On a folding spraying drone this part joins an arm's hinge to the frame. Measure from the point where the arm's axis leaves it: x outward, y level, z up. The hinge has a collar bored 48 mm and 47 mm deep from x = 0. Its M5 screws stand at x = 9 and 39 above and below, and at x = 9 on the +y side. The collar is turned 20° one way on front arms and 20° the other way on rear ones. Frame plates lie at z = ±30, with M5 screws at (-7, -27), (-7, 17), (-9, 46) and (-70, -20.5). A beam's flat side crosses the axis at x = -76.5 at 45°; its 48 × 40 mm window, centred at (-56, 20.5), feeds leads and a hose within a 35 mm circle to the arm. A cover strip needs M4 threads at y = 60, z = ±19. The rotor lifts with 320 N at x = 701. We need 2,400 a year.

The part must carry 320 × 0.701 = 224 N m and still let a 35 mm bundle through its middle. I mill it from 6061-T6 plate in one piece, so that there is no joint between boss and block.

A boss of 47.95 mm, 46 mm long, fills the hinge's collar and is bored 36 mm. At the first row of screw holes the stress is about 42 MPa, far below yield. The bore opens into a pocket that faces the beam's window. The pocket runs through from top to bottom, because the two frame plates close it, and that makes it easy to mill. The wall behind the boss is 13 mm thick.

The boss has ten tapped holes where a hinge uses five. With both sets, one block serves hinges that lean either way. The plates' M5 threads are 10 mm deep, top and bottom.

The part in CadQuery (millimetres):

```python
"""Corner block."""

import math
import cadquery as cq

PITCH = {3: 0.5, 4: 0.7, 5: 0.8, 6: 1, 8: 1.25}  # ISO 261 coarse threads
BEAM_W, BEAM_H = 30, 60
BEAM_X = 160
BEAM_OUT = BEAM_X + BEAM_W / 2
BEAM_TOP = BEAM_H / 2
BLOCK_R, BLOCK_V, BLOCK_Y = 324, 34, 154  # a corner block's outer face, side face and foot
POCKET_R, POCKET_V, POCKET_Y = 311, 22, (178, 244)
BOSS_D, BOSS_L, BOSS_BORE = 47.95, 46, 36
BLOCK_SCREWS, FOOT_SCREW, BLOCK_TAP = [(317, 27), (317, -17), (315, -46)], (194, 165), 10
STRIP_V = -60
STRIP_Z = 19
STRIP_TAP = 7
FOLD_TILT = 20
STUB_SCREWS = [(9, 90), (39, 90), (9, 270), (39, 270), (9, 180)]  # station, angle from the pivot's side


def sin(angle):
    return math.sin(math.radians(angle))


def cos(angle):
    return math.cos(math.radians(angle))


def corner(r, v):
    """x and y of a point by the front right arm."""
    return (r + v) * cos(45), (r - v) * cos(45)


def prism(points):
    """A plan in the frame's x and y, as high as the beam."""
    return cq.Workplane("XY", origin=(0, 0, -BEAM_TOP)).polyline(points).close().extrude(BEAM_H)


def along_arm(body):
    """Moves a body from the frame's axes to the block's own."""
    return body.rotate((0, 0, 0), (0, 0, 1), -45).translate((-BLOCK_R, 0, 0))


def blind_threads(face, points, d, depth):
    """Tapped holes, drilled three pitches deeper than the thread."""
    threads = face.pushPoints(points).circle(d / 2).extrude(-depth)
    drills = face.pushPoints(points).circle((d - PITCH[d]) / 2).extrude(-(depth + 3 * PITCH[d]))
    return threads.union(drills)


BLOCK_TIP = BLOCK_R / cos(45) - BEAM_OUT - 2
BLOCK_PLAN = [(BEAM_OUT, BLOCK_Y), (BLOCK_Y + BLOCK_V / cos(45), BLOCK_Y), corner(BLOCK_R, BLOCK_V),
              (BEAM_OUT + 2, BLOCK_TIP), (BEAM_OUT, BLOCK_TIP - 2)]
POCKET_PLAN = [(BEAM_X, POCKET_Y[0]), (POCKET_Y[0] + POCKET_V / cos(45), POCKET_Y[0]), corner(POCKET_R, POCKET_V),
               (POCKET_R / cos(45) - POCKET_Y[1], POCKET_Y[1]), (BEAM_X, POCKET_Y[1])]
BLOCK_HOLES = [*[corner(r, v) for r, v in BLOCK_SCREWS], FOOT_SCREW]
BLOCK_TAPS = [((x + y) * cos(45) - BLOCK_R, (y - x) * cos(45)) for x, y in BLOCK_HOLES]
STRIP_TAPS = [(-STRIP_V, z) for z in (STRIP_Z, -STRIP_Z)]
BOSS_BORE_L = BOSS_L + BLOCK_R - POCKET_R + 3


def make_corner_block():
    """x runs along the arm from the outer face. The pocket and the boss's bore lead the cables into the side beam."""
    body = prism(BLOCK_PLAN)
    body = body.edges(cq.selectors.NearestToPointSelector((*BLOCK_PLAN[1], 0))).fillet(8)
    body = body.edges("|Z and >X").fillet(2)
    pocket = prism(POCKET_PLAN).edges("|Z and (not <X)").fillet(9)

    boss = cq.Workplane("YZ").circle(BOSS_D / 2).extrude(BOSS_L)
    bore = cq.Workplane("YZ", origin=(BOSS_L, 0, 0)).circle(BOSS_BORE / 2).extrude(-BOSS_BORE_L)
    block = along_arm(body).union(boss).cut(along_arm(pocket)).cut(bore)

    taps = blind_threads(cq.Workplane("XY", origin=(0, 0, BEAM_TOP)), BLOCK_TAPS, 5, BLOCK_TAP)
    block = block.cut(taps).cut(taps.mirror("XY"))
    block = block.cut(blind_threads(cq.Workplane("YZ"), STRIP_TAPS, 4, STRIP_TAP))

    # Both sets of screw holes, so that one block serves hinges that lean up and down.
    for station, angle in STUB_SCREWS:
        for a in (angle + FOLD_TILT, angle - FOLD_TILT):
            plane = cq.Plane(origin=(station, 0, 0), xDir=(1, 0, 0), normal=(0, -cos(a), sin(a)))
            block = block.cut(cq.Workplane(plane).circle(5 / 2).extrude(BOSS_D))
    return block


result = make_corner_block()
```
